- Side cover over a quadcopter's flight boards. It must come off sideways by hand, without tools, and let air in.
- Datum: frame centre, at bench level; x to the right as seen from the nose, y to the tail, z up.
- Posts: 5 mm across at (13, ±34.3). They are free for this part from z = 17.8 to 25.6 and from 29.6 to 33. Between these heights the next cover's clip, 7.1 mm across, sits on the rear post.
- Top plate: z = 33 to 35, edge at x = 15.3. A battery strap, 20 × 1.5 mm, passes down beside that edge at y = 0.
- A speed controller, 46 mm square about the centre, and its motor leads lie just above z = 13 and come out underneath.
- Room: to x = 25, and to y = ±41 between z = 17.8 and 25.6.
- Load: a hand squeezes it inwards with 50 N; it must not come open.
- 2,000 a year.

A cover that snaps and takes a squeeze needs a tough plastic: polycarbonate, moulded, with a 1.8 mm wall.

At each end a 1 mm slit frees a tongue whose hook passes behind the post, drawn 0.25 mm into it so that it sits tight. The barb faces the tongue's root, so pushing or pulling the shell does not open it. Bending the tongue outwards by 9.5° moves the barb from 0.9 to 2.7 mm beyond the post's axis, past its 2.5 mm radius.

The tongue is too soft to locate the cover. Above it, a rigid saddle seats on the same post with 0.1 mm of play.

Two stops stand 0.15 mm from the top plate's edge and take the squeeze there. A notch between them leaves 1.7 mm for the strap. Underneath, an arch 46.4 mm long and up to z = 21.4 clears the controller and its leads. Three gills let air in; they also weaken the shell, so the squeeze needs a test.

The model, in build123d:

```python
"""Right stack guard. A gilled shell. At each end a slit frees a tongue, whose hook snaps round a standoff; above it a rigid saddle seats on the same standoff and keys the guard lengthways."""

import math
from build123d import *

TOP_T = 2
SKID_H, STANDOFF_L, STANDOFF_D = 5, 28, 5
Z_FLOOR = SKID_H  # top of the bottom plate, underside of the arms
Z_TOP = Z_FLOOR + STANDOFF_L
Z_DECK = Z_TOP + TOP_T
DRAFT = 1
MID_POST = (13, 34.3)


def flip_x(corners):
    return [(-x, y, *rest) for x, y, *rest in corners]


def flip_y(corners):
    return [(x, -y, *rest) for x, y, *rest in corners]


def whole(half):
    """The right half of an outline and its mirror image."""
    return half + flip_x([c for c in reversed(half) if c[0]])


TOP_HALF = 15.3
GUARD_GAP = 0.1
HOOK = (18, 24.3)
SADDLE = (30.9, Z_TOP - GUARD_GAP)
STACK_WALL, GUARD_IN, GUARD_LIP, GUARD_OUT = 1.8, 16.1, 18.2, 22.9
GUARD_LOW, GUARD_SHOULDER, GUARD_HIGH = HOOK[0], 28.8, SADDLE[1]
GUARD_END, GUARD_HIP, GUARD_CUT, GUARD_TIP = 25.3, 28.5, 30.2, 33.2
GUARD_SECTION = [(GUARD_OUT, GUARD_SHOULDER, 2.5), (20.6, 31.3, 7), (GUARD_LIP, GUARD_HIGH - 0.3, 5), (GUARD_IN - 2.1, GUARD_HIGH + 0.3, 0)]
CEILING = [(17, 29.8), (21, 29.8), (17, 32.2)]  # thickens the shell behind the gills
ARCH_HALF, ARCH_Z = 23.2, 21.4  # a speed controller up to 46 x 46 and its motor leads pass under this arch
GILL_PITCH, GILL_Y, GILL_Z, SCOOP_Z = 15.1, -2.5, 27, 29.2
GILL = [(GUARD_OUT - STACK_WALL, -1.5, 0.6), (GUARD_OUT - STACK_WALL, 10.5, 0.3), (18.1, -6, 0.4)]
SCOOP = [(GUARD_OUT, 0.5, 0), (GUARD_OUT, 13.5, 0), (20.2, 6.3, 0), (20.2, -2.9, 0)]
GILLS, SCOOPS = ([[(x, GILL_Y + k * GILL_PITCH + y, r) for x, y, r in corners] for k in (-1, 0, 1)] for corners in (GILL, SCOOP))
STRAP_W, STRAP_GAP = 21, 1.7  # room for a 20 x 1.5 battery strap
STOP_Y, STOP_L, STOP = 12.2, 3.4, [(TOP_HALF + 0.15, 31.4), (18, 31.4), (18, 32.3), (16.2, 33.8, 0.5), (TOP_HALF + 0.15, 33.8)]  # passes a hand's squeeze into the top plate's edge
LIP_NOTCHES = [
    [(TOP_HALF, -STRAP_W / 2 - 1), (TOP_HALF + STRAP_GAP, -STRAP_W / 2), (TOP_HALF + STRAP_GAP, STRAP_W / 2), (TOP_HALF, STRAP_W / 2 + 1)],
    [(TOP_HALF, -20.3), (17.4, -17.8), (17.4, -16), (TOP_HALF, -13.5)],
    [(TOP_HALF, 12.7), (17.4, 13.5), (TOP_HALF, 18.5)]]
LATCH_SLIT = 1
LATCH_ROOT = 25
LATCH_PRELOAD = 0.25
HOOK_LAND = STANDOFF_D / 2 - LATCH_PRELOAD
HOOK_INSIDE = [(1.1, -2.5, 0), (2.8, -0.8, 1), (2.8, HOOK_LAND, 2.5), (-1.35, HOOK_LAND, 0.5), (-2.65, 0.9, 0.3)]
HOOK_PLAN = [*HOOK_INSIDE, (-5, 2.6, 0.2), (-4.6, 3.4, 0.3), (0, 3.9, 3), (3, 3.9, 2), (5.2, 2.6, 0.4), (5.2, 1.4, 0.4), (4.6, 0.9, 0), (4.6, -3.2, 0), (9.3, -9, 0), (9.3, -10, 0), (6.7, -9.3, 0)]
LATCH_PILLAR = [(22.3, ARCH_HALF), (22.3, LATCH_ROOT), (19.7, LATCH_ROOT), (20.1, ARCH_HALF)]  # ties the tongue's root to the shell
HOOK_RAMP = [(-5.2, 0), (-5.2, 1.4), (-2.2, 0)]
SADDLE_R = STANDOFF_D / 2 + GUARD_GAP
SADDLE_PLAN = [(-3, -4, 0.3), (-0.8, -SADDLE_R, 1), (SADDLE_R, -SADDLE_R, SADDLE_R), (SADDLE_R, 0.6, 0), (3.7, 0.6, 0.4), (4.1, -4.5, 0), (4.1, -10, 0), (2.6, -10, 0), (-3, -6, 0.5)]
SADDLE_RAMP = [(-3.2, 0), (-3.2, -1.3), (0, 0)]


def outline(corners, plane=Plane.XY, grow=0):
    """A face through corners (x, y) or (x, y, radius), grown all round if asked."""
    if sum(a[0] * b[1] - a[1] * b[0] for a, b in zip(corners, [*corners[1:], corners[0]])) < 0:
        corners = corners[::-1]
    points, bends = [Vector(*c[:2]) for c in corners], []
    for k, here in enumerate(points):
        radius = (*corners[k], 0)[2]
        back, on = (points[k - 1] - here).normalized(), (points[(k + 1) % len(points)] - here).normalized()
        half = math.acos(back.dot(on)) / 2
        run, rise = radius / math.tan(half), radius / math.sin(half) - radius
        bends.append((here + back * run, here + (back + on).normalized() * rise, here + on * run) if radius else (here,))
    with BuildSketch(plane) as face:
        with BuildLine():
            for before, bend in zip([bends[-1], *bends], bends):
                Line(before[-1], bend[0])
                if len(bend) == 3:
                    ThreePointArc(*bend)
        make_face()
        if grow:
            offset(amount=grow)
    return face.sketch


def faceted(low, high, facets, inset=0):
    """A block from corner to corner, less what lies outside each facet (three points, anticlockwise from outside)."""
    with BuildPart() as block:
        with Locations(low):
            Box(*(b - a for a, b in zip(low, high)), align=Align.MIN)
        for a, b, c in facets:
            normal = (Vector(b) - Vector(a)).cross(Vector(c) - Vector(a))
            split(bisect_by=Plane(a, z_dir=normal).offset(-inset), keep=Keep.BOTTOM)
    return block.part


def upright(a, b):
    """The upright facet from a to b, with its outside on the right."""
    return (*a, 0), (*b, 0), (*b, 1)


def slab(x, low, high):
    """A section in x and z between two heights, with draft both ways from a parting at x."""
    reach = 12
    fall = reach * math.tan(math.radians(DRAFT))
    return outline([(x - reach, low + fall), (x, low), (x + reach, low + fall), (x + reach, high - fall), (x, high), (x - reach, high - fall)], Plane.XZ)


def stack_dish(inset=0):
    """The stack guard's body, with a blended shoulder and faceted ends; with an inset, the room inside it."""
    corner, tip, top = (GUARD_OUT, GUARD_END, GUARD_SHOULDER), (GUARD_IN, GUARD_TIP, GUARD_SHOULDER), (GUARD_LIP, GUARD_HIP, GUARD_HIGH)
    rear = [upright(corner[:2], tip[:2]), (corner, tip, top)]
    front = [flip_y(facet[::-1]) for facet in rear]
    section = [(GUARD_OUT, 0), *GUARD_SECTION, (0, GUARD_SECTION[-1][1]), (0, 0)]
    with BuildPart() as dish:
        extrude(outline(section, Plane.XZ, -inset), 40, both=True)
        add(faceted((MID_POST[0], -40, GUARD_LOW - 5), (GUARD_OUT + 1, 40, Z_DECK), rear + front, inset), mode=Mode.INTERSECT)
    return dish.part


def at_post(corners):
    return [(MID_POST[0] + x, MID_POST[1] + y, *rest) for x, y, *rest in corners]


def ramped(plan, heights, ramp, edge):
    """A hook or saddle at the right middle standoff, with a lead-in ramp cut from its face at height edge."""
    with BuildPart() as lug:
        extrude(outline(at_post(plan)), Z_TOP)
        extrude(slab(GUARD_IN, *heights), 50, both=True, mode=Mode.INTERSECT)
        extrude(outline([(MID_POST[0] + x, edge + z) for x, z in ramp], Plane.XZ), 50, both=True, mode=Mode.SUBTRACT)
    return lug.part


def latch_slit():
    """The slit above a tongue, and the room beyond the shell's end; both widen either way from the mould's parting."""
    roof, round_end = HOOK[1] + LATCH_SLIT, 0.45 * LATCH_SLIT
    section = [(LATCH_ROOT, HOOK[1], round_end), (45, HOOK[1]), (45, Z_DECK), (GUARD_CUT, Z_DECK), (GUARD_CUT, roof), (LATCH_ROOT, roof, round_end)]
    with BuildPart() as slit:
        for way in (1, -1):
            extrude(outline(section, Plane.YZ.offset(GUARD_IN)), way * 10, taper=-DRAFT)
    return slit.part


with BuildPart() as guard:
    add(stack_dish())
    add(stack_dish(STACK_WALL), mode=Mode.SUBTRACT)
    split(bisect_by=Plane.YZ.offset(GUARD_IN))
    split(bisect_by=Plane.XY.offset(GUARD_LOW))
    split(bisect_by=Plane.XZ, keep=Keep.BOTTOM)
    extrude(outline(whole([(ARCH_HALF, 0), (ARCH_HALF, ARCH_Z, 1.2)]), Plane.YZ), GUARD_OUT, mode=Mode.SUBTRACT)
    extrude(outline(at_post([*HOOK_INSIDE, (-2.5, -2.5)])), Z_TOP, mode=Mode.SUBTRACT)
    add(ramped(HOOK_PLAN, (HOOK[0], HOOK[1] + LATCH_SLIT / 2), HOOK_RAMP, HOOK[0]))
    add(latch_slit(), mode=Mode.SUBTRACT)
    add(ramped(SADDLE_PLAN, SADDLE, SADDLE_RAMP, SADDLE[1]))
    extrude(outline(LATCH_PILLAR, Plane.XY.offset(GUARD_LOW)), GUARD_SHOULDER - GUARD_LOW)
    extrude(outline(CEILING, Plane.XZ), -GUARD_END - 1)
    extrude(outline(STOP, Plane.XZ.offset(-STOP_Y)), STOP_L / 2, both=True)
    mirror(about=Plane.XZ)
    for opening in GILLS + LIP_NOTCHES:
        extrude(outline(opening, Plane.XY.offset(GILL_Z)), 10, mode=Mode.SUBTRACT)
    for scoop in SCOOPS:
        extrude(outline(scoop, Plane.XY.offset(SCOOP_Z)), 10, mode=Mode.SUBTRACT)

result = guard.part
```
